Behind the beam of a hand shear, a steel arm swings through 51° with its hub pressed forward by 11.6 kN. This part sits between beam and hub: it fixes the plane in which the arm swings, and brakes it with 49 N m at an oiled friction of 0.1. From its seat on the beam, 104 mm across, the hub's face, 94 mm across, is 8.25 mm away, and a 34 mm shaft collar stands out 7 mm. Three M6 screws pass through on a 66 mm circle (0, 120, 240°) into a part beyond the beam. Two 6 mm dowel positions lie on the same circle at 60 and 180°. Workshop use, daily oiling, 1,000 a year.

Braking torque is force × friction × radius, so the contact belongs far out. 49 N m from 11.6 kN at 0.1 needs a mean radius of 42 mm. I make the disc 94 mm across and sink its middle 0.5 mm over a 74 mm circle, which leaves a rim 10 mm wide at that radius. The rim carries about 4.4 MPa.

Cast iron runs well against oiled steel. The disc is turned to 8.25 mm thick, and that thickness places the arm.

The bore is 34.5 mm, so it clears the collar and leaves the beam alone to centre it. The screws have 14 mm countersinks that keep their heads 0.3 mm below the rim. Two spring pins in 6 mm holes take the braking torque, about 740 N each, so the screws only clamp. An oil groove, 3 wide and 1 deep, runs from the bore up through the top of the rim, where oil can be dripped in.

CAD program (FreeCAD, mm):

```python
"""Cover. The arm bears on the rim of its top face; y points down the machine."""

import FreeCAD as App
import Part
from FreeCAD import Vector
import math


def polar(length, angle):
    a = math.radians(angle)
    return Vector(length * math.cos(a), length * math.sin(a), 0)


M6, M8, M10, M16 = 6, 8, 10, 16
CLEAR = {M6: 6.6, M8: 8.4, M10: 11, M16: 17}
SINK = {M6: 14, M10: 23}
GAP = 0.15
SPOT = 0.5
WEB_Y = -2  # rear face of the beam's web
UPPER_T = 9.6
LOBE_R = 47
REBATE = 5
PAD = 1
ARM_FRONT = GAP + UPPER_T - REBATE
BOLT_R, BOLT_AS = 33, (0, 120, 240)
PIN_D = 6
PIN_AS = (60, 180)
COLLAR_D = 34
OIL_W, OIL_DEPTH = 3, 1  # groove that leads oil to the rim and the bore
RIM_D, RECESS_D, RECESS = 2 * LOBE_R, 74, 0.5
COVER_BORE = COLLAR_D + 0.5
COVER_Y = WEB_Y - SPOT
COVER_T = ARM_FRONT + PAD - COVER_Y
BOLTS, PINS = [polar(BOLT_R, a) for a in BOLT_AS], [polar(BOLT_R, a) for a in PIN_AS]

cover = Part.makeCylinder(RIM_D / 2, COVER_T)
cover = cover.cut(Part.makeCylinder(COVER_BORE / 2, COVER_T))
cover = cover.cut(Part.makeCylinder(RECESS_D / 2, RECESS, Vector(0, 0, COVER_T - RECESS)))
cover = cover.cut(Part.makeBox(OIL_W, RIM_D, OIL_DEPTH, Vector(-OIL_W / 2, -RIM_D, COVER_T - OIL_DEPTH)))

for p in BOLTS:
    cover = cover.cut(Part.makeCylinder(CLEAR[M6] / 2, COVER_T, Vector(p.x, -p.y, 0)))
    # 90 degree countersink, as deep as its radius
    sink = Part.makeCone(0, SINK[M6] / 2, SINK[M6] / 2, Vector(p.x, -p.y, COVER_T - SINK[M6] / 2))
    cover = cover.cut(sink)

for p in PINS:
    cover = cover.cut(Part.makeCylinder(PIN_D / 2, COVER_T, Vector(p.x, -p.y, 0)))

result = cover.removeSplitter()
Part.show(result)
```
